This is the right ear of a toy bulldog for small children, a flap that folds down beside the head and must neither hurt in a fall nor come off under a pull of 70 N. It is held through a slot of 7.1 by 8.2 mm in the head's 2 mm wall, the longer side running fore and aft, by a rigid key of 2.6 by 4.2 mm that crosses fore and aft behind the wall, with its 4.2 mm side along the pull and its middle about 6.5 mm in from the head's outer face. The toy sells 200,000 a year, with one such ear each.

A rigid ear would be a hard point in a fall, so this one is moulded in TPE of about Shore A 85, soft enough to bend and firm enough to hold a key.

The flap is about 37 by 27 mm and 4 to 7.4 mm thick, thickest near the root. Under the root a tongue of 6.7 by 7.8 mm goes through the slot, and its end is chamfered to find the way in. A shoulder 1 mm wider at front and rear sits on the head and covers the slot's ends.

The key's hole is 0.06 mm smaller than the key each way, so the rubber grips it. Beside the hole (6.7 − 2.54) × 7.8 = 32 mm² is left, and 70 N makes 2.2 MPa there, against about 10 MPa at break. Where the flap meets the head, it is cut to the head's curve.

CAD program (CadQuery, mm):

```python
"""Right ear, drawn as the left one and mirrored. Z stands off the head from an origin inside it: over the tongue's middle the head's outer face lies at about Z = 37.3."""

import cadquery as cq
import math

SIDE = cq.Location(cq.Plane.named("YZ"))
LEAST_DRAFT = 0.55  # bores and faces that fit
SKIN_DRAFT = 1.5
FOOT = 2  # a sculpted skin runs this far past its parting plane
HEAD_AT, HEAD_TILT = (-68, 81.5), 23
HEAD = cq.Location((0, *HEAD_AT), (1, 0, 0), 90 - HEAD_TILT)
NAPE = cq.Location((*HEAD_AT, 0), (0, 0, 1), -HEAD_TILT)  # in the frame SIDE: X back from the seam between the face and the back of the head, Y up that seam
SEAM = (0, -38.3, 40.7, 38, -8, 3, 2.3)
SKULL = [(-9, -38.3, 39.1, 37, -8, 3, 2.3), (-4, -38.3, 40.4, 37.9, -8, 3, 2.3), SEAM, (6, -37.3, 40.3, 37.4, -7, 3, 2.3), (12, -34.3, 39.1, 35.8, -5, 2.9, 2.3),
         (17, -30.3, 37.3, 33.6, -3, 2.8, 2.35), (21.5, -25, 34.5, 30.5, 0, 2.7, 2.4), (27, -15, 28, 23, 3, 2.5, 2.4)]
EAR_SLANT = 45
EAR = [(-13.8, -3, 18.3, 39.8, 3.1, 7.4), (-11.5, -5.1, 20, 42.1, 4.3, 7.4), (-8, -6.1, 21, 44.6, 5, 6.6),
       (-4, -5.5, 21.4, 46, 5, 5.4), (1, -3.8, 21.6, 46.4, 4.3, 4.5),
       (7.4, -0.9, 21.3, 45.3, 3.5, 4.2), (13.9, 3.5, 20.6, 42.2, 2.4, 4.2), (18, 7.2, 19.6, 39.6, 1.4, 4)]
EAR_ROOT, EAR_TIP = 1.8, 3.2  # how far its rounded ends run on
EAR_TONGUE, EAR_TONGUE_AT, EAR_TONGUE_END, EAR_SHOULDER = (6.7, 7.8), (-10, 10.4), 25, 1
EAR_KEY_T, EAR_KEY_H, EAR_KEY_Z = 2.6, 4.2, 30.8


def running(steps):
    """The distance run at the start and after each step."""
    run = [0]
    for step in steps:
        run.append(run[-1] + step)
    return run


def span(run, s):
    """The number of the step in which the distance s lies."""
    return min(sum(r <= s for r in run), len(run) - 1) - 1


def even(rows, count):
    """Rows at even steps, on smooth curves that pass through the given ones and never overshoot them."""
    steps = [math.hypot(b[0] - a[0], max(abs(v - u) for u, v in zip(a[1:4], b[1:4]))) for a, b in zip(rows, rows[1:])]
    rates = [[(v - u) / h for u, v in zip(a, b)] for a, b, h in zip(rows, rows[1:], steps)]
    slopes = [rates[0], *([2 * p * q / (p + q) if p * q > 0 else 0 for p, q in zip(a, b)] for a, b in zip(rates, rates[1:])), rates[-1]]
    run, out = running(steps), []
    for i in range(count):
        s = i * run[-1] / (count - 1)
        k = span(run, s)
        t, h = (s - run[k]) / steps[k], steps[k]
        out.append([(1 + 2 * t) * (1 - t) ** 2 * a + t * (1 - t) ** 2 * h * p + t * t * (3 - 2 * t) * b + t * t * (t - 1) * h * q
                    for a, b, p, q in zip(rows[k], rows[k + 1], slopes[k], slopes[k + 1])])
    return out


def inset(rows, depth, count):
    """The rows of the surface that lies depth under these (over them, if negative)."""
    fine, way, out = even(rows, 2000), math.copysign(1, depth), []
    first, last = rows[0][0], rows[-1][0]
    for row in even(rows, count):
        s = row[0] + 0.999 * depth * (first + last - 2 * row[0]) / (last - first)
        near = [(r, way * math.sqrt(depth**2 - (r[0] - s) ** 2)) for r in fine if abs(r[0] - s) < abs(depth)]
        inner, outer = (max, min) if depth > 0 else (min, max)
        low, high = inner(r[1] + d for r, d in near), outer(r[2] - d for r, d in near)
        out.append((s, low, high, outer(r[3] - d for r, d in near), low + (high - low) * (row[4] - row[1]) / (row[2] - row[1]), *row[5:]))
    return out


def arch(row, points):
    """Points on half a section, from one side of the parting over its crest to the other, and the directions at its ends."""
    s, low, high, top, crest, n_low, n_high = row
    fine = []
    for k in range(401):
        c, rise = math.cos(k * math.pi / 400), math.sin(k * math.pi / 400) * (k < 400)
        n, half = (n_high, high - crest) if c > 0 else (n_low, low - crest)
        slope = min(math.tan(math.radians(SKIN_DRAFT)) * (top + FOOT) / abs(half), 0.3)
        fine.append(cq.Vector(s, crest + half * (1 - slope * rise ** (2 / n)) * abs(c) ** (2 / n), (top + FOOT) * rise ** (2 / n) - FOOT))
    run = running((b - a).Length for a, b in zip(fine, fine[1:]))
    out = []
    for k in range(points + 1):
        d = run[-1] * k / points
        i = span(run, d)
        out.append(fine[i] + (fine[i + 1] - fine[i]) * ((d - run[i]) / (run[i + 1] - run[i])))
    return out, [(b - a).normalized() * (run[-1] / points) for a, b in (fine[:2], fine[-2:])]


def skin(rows, depth, points=16, count=28):
    """A smooth solid along X through rows, that stands on Z = -FOOT. depth: how far under the surface."""
    wires = []
    for row in even(inset(rows, depth, count), count):
        spots, ways = arch(row, points)
        edge = cq.Edge.makeSpline(spots, tangents=ways, parameters=list(range(points + 1)), scale=False)
        wires.append(cq.Wire.assembleEdges([edge, cq.Edge.makeLine(spots[-1], spots[0])]))
    return cq.Solid.makeLoft(wires)


def rib(wide, long, z0, z1):
    """A block about the tongue's middle that stands at z0 and widens toward z1."""
    more = 2 * (z1 - z0) * math.tan(math.radians(LEAST_DRAFT))
    return (
        cq.Workplane("XY", origin=(*EAR_TONGUE_AT, z0))
        .rect(wide, long)
        .workplane(offset=z1 - z0)
        .rect(wide + more, long + more)
        .loft(ruled=True)
    )


def skull(depth=0.0):
    return skin(SKULL, depth, count=14).moved(NAPE)


def ear_place():
    """The left ear's frame in the head's: Z stands off the head, X runs down the flap, Y to the tail."""
    c, s = math.cos(math.radians(EAR_SLANT)), math.sin(math.radians(EAR_SLANT))
    return cq.Location(cq.Plane(origin=(0, 0, 0), xDir=(s, -c, 0), normal=(c, s, 0)))


def ear_line(row, t):
    """A point on the middle of the ear's thickness, from its front edge (t = -1) to its rear one."""
    x, front, rear, level, camber, _ = row
    return cq.Vector(x, (front + rear + (rear - front) * t) / 2, level + camber * (1 - min(abs(t), 1) ** 3))


def ear_rows():
    """The ear's rows, with its root and tip rounded off."""
    ends = []
    for row, inner, reach in ((EAR[0], EAR[1], -EAR_ROOT), (EAR[-1], EAR[-2], EAR_TIP)):
        x, front, rear, level, camber, thick = row
        for f in (0.85, 0.6, 0.35, 0.15):
            step = reach * math.sqrt(1 - f * f)
            middle, rise = ((row[k] + row[k + m] - inner[k] - inner[k + m]) / 2 / (x - inner[0]) * step for k, m in ((1, 1), (3, 0)))
            middle += (front + rear) / 2
            ends.append((x + step, middle - f * (rear - front) / 2, middle + f * (rear - front) / 2, level + rise, camber * f * f, thick * f))
    return even(sorted(EAR + ends), 30)


def ear():
    wires = []
    for row in ear_rows():
        turns = [k * math.pi / 10 for k in range(20)]
        spots = [ear_line(row, math.cos(a)) + cq.Vector(0, 0, row[5] / 2 * math.copysign(abs(math.sin(a)) ** 0.65, math.sin(a))) for a in turns]
        wires.append(cq.Wire.assembleEdges([cq.Edge.makeSpline(spots, periodic=True, parameters=list(range(21)))]))
    (x, y), (wide, long) = EAR_TONGUE_AT, EAR_TONGUE
    head = (HEAD * ear_place()).inverse * SIDE
    under = cq.Workplane(cq.Plane(origin=(x, y, 45.7), normal=(0.9, 0, -1))).rect(80, 80).extrude(60)
    root = rib(wide + 0.3, long + 2 * EAR_SHOULDER, 34, 50).intersect(under)  # seated on the head
    tongue = rib(wide, long, EAR_TONGUE_END, 40).faces("<Z").edges().chamfer(0.8).cut(ear_keyway())
    return (
        cq.Workplane(obj=cq.Solid.makeLoft(wires))
        .union(root)
        .cut(cq.Workplane(obj=skull(-0.1).moved(head)))
        .union(tongue)
    )


def ear_keyway(reach=6):
    """The hole through the left ear's tongue, a little tight on its key."""
    return cq.Workplane("XY", origin=(*EAR_TONGUE_AT, EAR_KEY_Z)).box(EAR_KEY_T - 0.06, 2 * reach, EAR_KEY_H - 0.06)


result = ear().mirror("YZ")
```
